We need the guard that wraps round the front of a small tow tractor, shields the edge of the rider's deck and backs up the contact bumper.

Datum: the centre line at the front ends of the two chassis rails, heights from the floor.
- The rails' outer faces are 229.3 mm either side of the centre line. The rails stand from 239.5 to 277.6 mm high and run back from the datum.
- The deck's front lip has its corners 220 mm out and 57 mm ahead, and reaches down to 241 mm.
- The axle pads start 710 mm behind the datum, reach 235 mm out and are 227 to 239.5 mm high.
- A 26.9 mm tube carrying the rubber bumper edge will be welded along the guard's lower outer side.

The worst load is a frontal push of 1,700 N at the middle. Floors are wet. We build 80 a year.

The guard has to clear the deck's corners, which lie √(220² + 57²) = 227.3 mm from the datum. A half circle that just touches the rails' outer faces has an inner radius of 229.3 mm, so it passes them with 2 mm to spare and runs straight into two legs along the rails. One bent tube does all of it, with no joint at the front.

I take 33.7 × 2.6 mm S235 tube, bent to 246.15 mm on its axis. With both ends held, a middle push gives about 0.15 × 1,700 × 246 = 63 N·m at the crown. The section modulus is 1,835 mm³, so the stress is 34 MPa.

The legs are 675 mm long. They give a long weld along each rail and end 35 mm before the axle pads, which they would otherwise foul. The guard is coated with the frame after welding.

The model, in CadQuery:

```python
"""Nose rail. -y is forward. The solid's origin lies on the datum's centre line at the rails' front ends, level with the tube's axis, which is welded 249 mm above the floor.
RAIL_FRONT, NOSE_Y and NOSE_END count from the rear axle."""

import cadquery as cq

RAIL = 38.1
HOOP_D = 42.4
HOOP_X = 170
RAIL_X = HOOP_X + HOOP_D / 2 + RAIL / 2
RAIL_FRONT = -775
NOSE_D = 33.7
NOSE_WALL = 2.6
NOSE_Y = RAIL_FRONT
NOSE_END = -100
NOSE_R = RAIL_X + RAIL / 2 + NOSE_D / 2


def bow(d, wall, radius, leg):
    """A U of tube in the xy plane: the half circle about the origin toward -y, the legs toward +y."""
    path = (
        cq.Workplane("XY")
        .moveTo(-radius, leg)
        .lineTo(-radius, 0)
        .threePointArc((0, -radius), (radius, 0))
        .lineTo(radius, leg)
    )
    return (
        cq.Workplane("XZ", origin=(-radius, leg, 0))
        .circle(d / 2)
        .circle(d / 2 - wall)
        .sweep(path)
    )


NOSE_BOW = (NOSE_D, NOSE_WALL, NOSE_R, NOSE_END - NOSE_Y)

result = bow(*NOSE_BOW)
```
